- Keeps four live pins apart near their free ends in ultra-high vacuum, at up to 55 V between them.
- Datum: the pins' common axis, and z = 0 at the plane where they bend.
- The pins are 2.4 mm thick, on a 4 mm radius at 45°, 135°, 225° and 315°. Beyond z = 0 they lean 5° outward; their tips lie 15.5 mm further on, at a radius of 5.35 mm.
- The pins are already fixed, so the disc has to go on over the tips.
- Ceramic beads on the pins leave a gap from z = -0.4 to z = 1.0.
- A chamber wall passes 7.2 mm from the axis on the 0° side.
- Bake at 250 °C. Yearly need: 200.

Closed holes on the 4 mm radius could not pass over tips that spread to 5.35 mm. The disc therefore has four slots, open at the rim, and each pin slides inward along its slot as the disc goes down.

The slots are 2.6 mm wide, 0.2 mm more than the pins, and end in a half round centred on the 4 mm radius. About 3 mm of ceramic remains between neighbouring slots.

Alumina insulates and stands the bake without gassing. The shape is flat and of one section, so it can be pressed in a small die and fired. At 1 mm thick it fits the 1.4 mm gap with room for firing scatter, and the beads on either side keep it in place. The 12.5 mm diameter leaves about 1 mm to the chamber wall.

The part in FreeCAD (millimetres):

```python
"""Spacer disc."""

import FreeCAD as App
import Part
from FreeCAD import Vector

PIN_R = 4
PIN_ANGLES = (135, 225, 45, 315)
DISC_D, DISC_T, DISC_SLOT_W = 12.5, 1, 2.6

Z_AXIS = Vector(0, 0, 1)

# Slot along +x, round at the pin and open past the rim
w = DISC_SLOT_W / 2
inner_end = Part.Arc(Vector(PIN_R, w, 0), Vector(PIN_R - w, 0, 0), Vector(PIN_R, -w, 0))
sides = Part.makePolygon([
    Vector(PIN_R, -w, 0),
    Vector(DISC_D, -w, 0),
    Vector(DISC_D, w, 0),
    Vector(PIN_R, w, 0),
])
profile = Part.Wire([inner_end.toShape()] + sides.Edges)
slot = Part.Face(profile).extrude(Vector(0, 0, DISC_T))

# Turn the disc so that its seam falls inside a slot
disc = Part.makeCylinder(DISC_D / 2, DISC_T)
disc.rotate(Vector(0, 0, 0), Z_AXIS, PIN_ANGLES[2])
for angle in PIN_ANGLES:
    disc = disc.cut(slot.rotated(Vector(0, 0, 0), Z_AXIS, angle))

result = disc
Part.show(result)
```
